This is the joint between a cart's boom and the unit that turns its camera head. It also houses the belt drive. Datum: the pan axis at the housing's underside; y runs toward the boom.

- Boom: tube 76 × 50 × 3 mm, corners 6 mm, ending at y = 45, its middle 32 mm up.
- Below: a bearing barrel of 76 mm with a pilot 52 mm across and 5 high, and M4 threads at 30 mm radius, 45° off the axes.
- Inside: a spindle up to 35 mm high, with a pulley and belt 59 mm across, belt between 14 and 24 mm; motor axis at y = 50.
- Gearmotor on a plate 54 mm wide, y = 30 to 82, underside 26 mm up. The motor reaches y = 130 and a height of 51 mm.
- On top: a cap over the nose, with M3 screws at x = ±31, y = 32.
- On the floor, under the pulley: a home sensor 5 mm high, with its M3 screw at x = −30.3, y = 0.

The belt must be tensioned in place. Neck and head hang from it with 65 N; the end stop sees 4.8 N m. 250 a year.

Boom, bearings and motor must keep their places to one another, so one block of 6061 holds all three. At 250 a year it is milled, and the pockets open upward so that a cutter reaches them in one set-up.

The nose follows the barrel's 76 mm round and is 54 mm high. A 68 mm bore clears the belt and leaves a 4 mm wall; the floor is 7 mm and takes the barrel's pilot and screws.

A spigot reaches 58 mm into the boom. It lies on the tube's lower wall, to which four screws pull it, and clears the sides by 0.8 mm and the top by 1.6 mm. An extruded tube's tolerance then does no harm.

The belt runs in a channel whose floor is 12 mm up. Ledges at 26 mm carry the motor plate, with two threads near the nose, where a key reaches them from above for tensioning. The channel stays open at the spigot's end for motor and leads.

CAD program (OpenSCAD, mm):

```openscad
// Pan housing.

$fn = 96;

eps = 0.01;

PITCH = [[3, 0.5], [4, 0.7]];  // ISO metric coarse
CLEAR_4 = 4.5;
DRILL_POINT = 118;
SIDES = [1, -1];

BOOM_W = 76;
BOOM_D = 50;
BOOM_WALL = 3;
BOOM_R = 6;
// from the pan axis to the tube's end; the tube's middle above the housing's underside
NOSE_L = 45;
TIP_Z = 32;
NOSE_H = 54;
NOSE_FLOOR = 7;
NOSE_BORE = 68;
// it lies on the wall that it is screwed to, and clears the sides by this play and the top by twice as much
SPIGOT_END = 103;
SPIGOT_PLAY = 0.8;
SPIGOT_LEAD = 1;
// half widths at the nose and in the spigot
BELT_ROOM = [25, 18];
BELT_FLOOR = 12;
LEDGE_ROOM = [27.5, 30.5];
LEDGE_Z = 26;
PILOT_D = 52;
SENSOR_SCREW_R = 30.3;
PLATE_SCREWS = [for (s = SIDES) [s * 22.5, 39]];  // under the nose cap, so that the belt is tensioned in place
SPIGOT_SCREWS = [for (s = SIDES, y = [54, 96]) [s * 27, y]];

SPIGOT = [BOOM_W - 2 * BOOM_WALL - 2 * SPIGOT_PLAY, BOOM_D - 2 * BOOM_WALL - 2 * SPIGOT_PLAY];
SPIGOT_R = BOOM_R - BOOM_WALL;
SPIGOT_UNDER = TIP_Z - BOOM_D / 2 + BOOM_WALL;
BARREL_SCREWS = [for (a = [45, 135, 225, 315]) 30 * [cos(a), sin(a)]];
CAP_SCREWS = [for (s = SIDES) [s * 31, 32]];

// A through hole, down from the origin.
module through(d, depth) {
    translate([0, 0, -depth - eps])
        cylinder(d = d, h = depth + 2 * eps);
}

// A blind tapped hole, down from the origin; it ends in the drill's point.
module tapped(d, depth) {
    pitch = lookup(d, PITCH);
    core = d - pitch;
    drilled = depth + 3 * pitch;
    point = core / 2 / tan(DRILL_POINT / 2);
    rotate_extrude()
        polygon([
            [0, eps], [d / 2, eps], [d / 2, -depth], [core / 2, -depth],
            [core / 2, -drilled], [0, -drilled - point]
        ]);
}

module nose_outline(length = NOSE_L) {
    circle(d = BOOM_W, $fn = 192);
    translate([-BOOM_W / 2, 0])
        square([BOOM_W, length]);
}

// A pocket from the nose's bore out through the spigot's end, which changes its width between two places.
module channel(half_widths, step, r = 30, steps = 16) {
    turn = atan(abs(half_widths[0] - half_widths[1]) / (step[1] - step[0]));
    side = sign(half_widths[0] - half_widths[1]);
    run = r * tan(turn / 2);
    right = [
        [half_widths[0], 0],
        for (i = [0:steps]) let (a = turn * i / steps)
            [half_widths[0] - side * r * (1 - cos(a)), step[0] - run + r * sin(a)],
        for (i = [steps:-1:0]) let (a = turn * i / steps)
            [half_widths[1] + side * r * (1 - cos(a)), step[1] + run - r * sin(a)],
        [half_widths[1], SPIGOT_END + 16]
    ];
    polygon([
        each right,
        for (i = [len(right) - 1:-1:0]) [-right[i][0], right[i][1]]
    ]);
}

// The tongue that enters the boom, with a lead chamfer around its end.
module spigot() {
    straight = SPIGOT_END - SPIGOT_LEAD - NOSE_L;
    hull()
        for (x = SIDES, z = SIDES)
            translate([
                x * (SPIGOT[0] / 2 - SPIGOT_R),
                NOSE_L,
                TIP_Z - SPIGOT_PLAY + z * (SPIGOT[1] / 2 - SPIGOT_R)
            ])
                rotate([-90, 0, 0]) {
                    translate([0, 0, -eps])
                        cylinder(r = SPIGOT_R, h = straight + eps);
                    translate([0, 0, straight])
                        cylinder(r1 = SPIGOT_R, r2 = SPIGOT_R - SPIGOT_LEAD, h = SPIGOT_LEAD);
                }
}

module housing_holes() {
    // barrel
    for (p = BARREL_SCREWS)
        translate([p[0], p[1], NOSE_FLOOR])
            through(CLEAR_4, NOSE_FLOOR);
    // cap
    for (p = CAP_SCREWS)
        translate([p[0], p[1], NOSE_H])
            tapped(3, 8);
    // plate
    for (p = PLATE_SCREWS)
        translate([p[0], p[1], LEDGE_Z])
            tapped(4, 10);
    // sensor
    translate([-SENSOR_SCREW_R, 0, NOSE_FLOOR])
        through(3, NOSE_FLOOR);
    // boom
    for (p = SPIGOT_SCREWS)
        translate([p[0], p[1], SPIGOT_UNDER])
            mirror([0, 0, 1])
                tapped(4, 9);
}

module housing() {
    difference() {
        union() {
            linear_extrude(NOSE_H)
                nose_outline();
            spigot();
        }
        translate([0, 0, NOSE_FLOOR])
            cylinder(d = NOSE_BORE, h = NOSE_H - NOSE_FLOOR + eps, $fn = 192);
        translate([0, 0, -eps])
            cylinder(d = PILOT_D, h = NOSE_FLOOR + 2 * eps, $fn = 192);
        translate([0, 0, BELT_FLOOR])
            linear_extrude(NOSE_H - BELT_FLOOR + eps)
                channel(BELT_ROOM, [22, 36]);
        translate([0, 0, LEDGE_Z])
            linear_extrude(NOSE_H - LEDGE_Z + eps)
                channel(LEDGE_ROOM, [40, 52]);
        housing_holes();
    }
}

housing();
```
